Users read a three-figure counter through a slot in the front of a hand-held pipette. Design the clear piece that closes this slot.

Measure from the grip's axis and its foot. The slot is 6.8 mm wide and runs from 25.8 to 54.6 mm above the foot, through the grip's wall and through a trim plate outside it. Number drums of 8.55 mm radius turn behind. The trim plate's inner face is a cylinder of 11.15 mm radius, and the plate will hold your piece from outside. The wall behind may be recessed to suit you, down to 10 mm radius and up to 1.5 mm beyond the slot on every side.

It bears no load but a fingertip, and is wiped daily with 70% ethanol. We need 20,000 a year.

The piece must be clear, survive a fingertip and fit between two curved walls. I mould it in polycarbonate, in a polished tool. It lies loose in its recess and is not pressed in, because stressed polycarbonate can craze under alcohol.

The pane is curved about the grip's axis, from 10.1 to 11.15 mm radius. Its outside then lies against the trim plate all round the slot, and the drums keep 1.55 mm of clearance. A flat pane would touch the plate only at its side edges, and its back would lie about 9.2 mm from the axis, deeper than the wall allows. At 1.05 mm thick it is easy to fill.

It overlaps the slot by 0.9 mm on every side, which makes it about 8.6 × 30.6 mm. That rim is what the plate traps, and it hides the gate. The edges have 0.6° of draft and widen outward, so the pane drops into its recess from the front. To keep it loose, the recess must go down to 10 mm radius and reach 1 mm beyond the slot on every side. That leaves 0.1 mm behind the pane and at each edge, so the plate can't pinch it. Pushed back by a fingertip, it still clears the drums by 1.45 mm.

The model, in CadQuery:

```python
"""Window."""

import math

import cadquery as cq

DRAFT = 0.6
PANE_H = 59.4
PANE_R = 11.15
DISPLAY = 6.8, 25.8, 28.8  # width, sill, height


def opening(width, z, high, margin=0):
    """An upright oblong through the front of the handle."""
    depth = 6
    width, height = width + 2 * margin, high + 2 * margin
    spread = 2 * depth * math.tan(math.radians(DRAFT))
    return (
        cq.Workplane("XZ", origin=(0, -8, z + high / 2))
        .rect(width, height)
        .workplane(offset=depth)
        .rect(width + spread, height + spread)
        .loft(ruled=True)
    )


margin = 0.9

window = (
    cq.Workplane("XY")
    .circle(PANE_R)
    .circle(PANE_R - 1.05)
    .extrude(PANE_H)
    .intersect(opening(*DISPLAY, margin))
)

result = window
```
